On a spraying drone, this joint carries the right half of the spray boom on the right rear landing leg.

Datum: the leg's axis at boom height; x outward, y to the rear.
- Leg: 28 mm tube; over 588 of drop it runs 166 outward and 141 back. Two straps close round its front, 33 above and below the datum along the leg, each with M5 threads 22 to either side.
- Middle tube: 25 mm, level along x at y = 22.7; it comes from the left and ends at x = −29.7. Bonded.
- Wing: its axis starts at x = 10.3, y = 22.7, swept back 32° and rising 6°. Its 24.9 mm spigot goes in 28 deep, up to a shoulder 38 from that start. Bonded.
- Load: a 1 kg wing with its centre 0.45 m out, at 2 g: 9 N m.
- Sun, chemicals.
- 200 a year, and as many mirror images for the left.

Three bores meet here and no two are square to each other. Milling would take several tilted set-ups for each hand, and moulding two tools with slides. At 200 of each hand a year I print them in PA12 powder, where the angles cost nothing.

The body is a ball of 46 mm with a tapered sleeve for each tube, and a saddle of 60 × 82 behind the leg. The wing's sleeve carries the wing's whole moment: 40 mm outside at its end and 25.5 inside gives 5,200 mm³, so 9 N m makes only 1.7 MPa.

The bore for the middle tube is 36 deep. The wing's bore runs 1 mm past its spigot, so the shoulder seats first. Powder printing holds only about ±0.3 mm, so with 0.1 mm of play the tube or the spigot might not go in. Both bores are therefore 25.5 mm: one that comes out 0.3 mm small still leaves the tube 0.2 mm of play and the spigot 0.3. Gap-filling epoxy bonds them while a jig holds tube and wing true. The saddle stops 0.4 mm short of the leg's middle, which lets the four screws pull it tight on the tube. Three of their heads stand on the saddle's back. The lower outer one sits in a 10 mm bore that grooves the underside of the wing's sleeve: 2.5 mm of wall is left there, and about 5,000 mm³, so 1.8 MPa. A knob stands on the outer shoulder.

The model, in CadQuery:

```python
"""Right boom clamp. Joins a rear leg, the middle tube and a wing's fork; drawn about the wing's root."""

import math

import cadquery as cq

CLEAR = {3: 3.4, 4: 4.5, 5: 5.5, 6: 6.6, 8: 9}  # ISO 273 clearance holes
PRINT_BOND = 0.5  # play of a seat bonded in a printed bore, which comes out within 0.3 mm; epoxy fills it
GAP = 0.4  # each half of a split clamp stands so far off the middle
FRAME_BOTTOM = 602
SKID_D = 28
SKID_X, SKID_Y = 292, 362  # where the lines of leg and runner meet
LEG_X, LEG_Y = 126, 221  # where a leg's line meets the crossbeam's underside
BOOM_ROOT, BOOM_SWEEP, BOOM_RISE = (245, 336, 217), 32, 6
BOOM_MID_D = 25
BOOM_MID_END = 205
STRAP_Z, STRAP_SCREW = 33, 22
FORK_SEAT = 38
X = cq.Vector(1, 0, 0)

# the leg's line, and the clamp's split plane through it, facing the rear
top = cq.Vector(LEG_X, LEG_Y, FRAME_BOTTOM)
up = (top - cq.Vector(SKID_X, SKID_Y, SKID_D / 2)).normalized()
back = up.cross(X).normalized()
leg = top + up * ((BOOM_ROOT[2] - top.z) / up.z) - cq.Vector(*BOOM_ROOT)
split = cq.Plane(origin=leg, xDir=back.cross(up), normal=back)

# the wing's boom runs along x of its plane
sweep, rise = math.radians(BOOM_SWEEP), math.radians(BOOM_RISE)
wing = cq.Vector(math.cos(rise) * math.cos(sweep), math.cos(rise) * math.sin(sweep), math.sin(rise))
boom_up = cq.Vector(-math.sin(rise) * math.cos(sweep), -math.sin(rise) * math.sin(sweep), math.cos(rise))
boom = cq.Plane(origin=(0, 0, 0), xDir=wing, normal=boom_up)

inner = BOOM_MID_END - BOOM_ROOT[0]

middle_socket = cq.Solid.makeCone(34 / 2, 40 / 2, 36 - inner, cq.Vector(inner - 36, 0, 0), X)
wing_socket = cq.Solid.makeCone(44 / 2, 40 / 2, FORK_SEAT, cq.Vector(0, 0, 0), wing)
knob = cq.Solid.makeCone(28 / 2, 18 / 2, 17, boom.toWorldCoords((24, 0, 14)), boom_up)  # the knob on its shoulder
flange = (
    cq.Workplane(split)
    .workplane(offset=GAP)
    .placeSketch(cq.Sketch().rect(60, 2 * (STRAP_Z + 8)).vertices().fillet(7))
    .extrude(20 - GAP)
)

leg_bore = cq.Workplane(cq.Plane(origin=leg, normal=up)).circle(SKID_D / 2).extrude(60, both=True)
middle_bore = (
    cq.Workplane("YZ", origin=(inner - 36, 0, 0))
    .circle((BOOM_MID_D + PRINT_BOND) / 2)
    .extrude(36)
)
wing_bore = (
    cq.Workplane(cq.Plane(origin=wing * 9, normal=wing))
    .circle((BOOM_MID_D + PRINT_BOND) / 2)
    .extrude(FORK_SEAT - 9)
)
screws = (
    cq.Workplane(split)
    .rarray(2 * STRAP_SCREW, 2 * STRAP_Z, 2, 2)
    .circle(CLEAR[5] / 2)
    .extrude(20)
)
screw_heads = (
    cq.Workplane(split)
    .workplane(offset=20)
    .rarray(2 * STRAP_SCREW, 2 * STRAP_Z, 2, 2)
    .circle(10 / 2)
    .extrude(40)
)

clamp = (
    cq.Workplane(obj=middle_socket)
    .union(cq.Workplane().sphere(23))
    .union(cq.Workplane(obj=wing_socket))
    .union(cq.Workplane(obj=knob))
    .union(flange)
    .cut(leg_bore)
    .cut(middle_bore)
    .cut(wing_bore)
    .cut(screws)
    .cut(screw_heads)
)

result = clamp
```
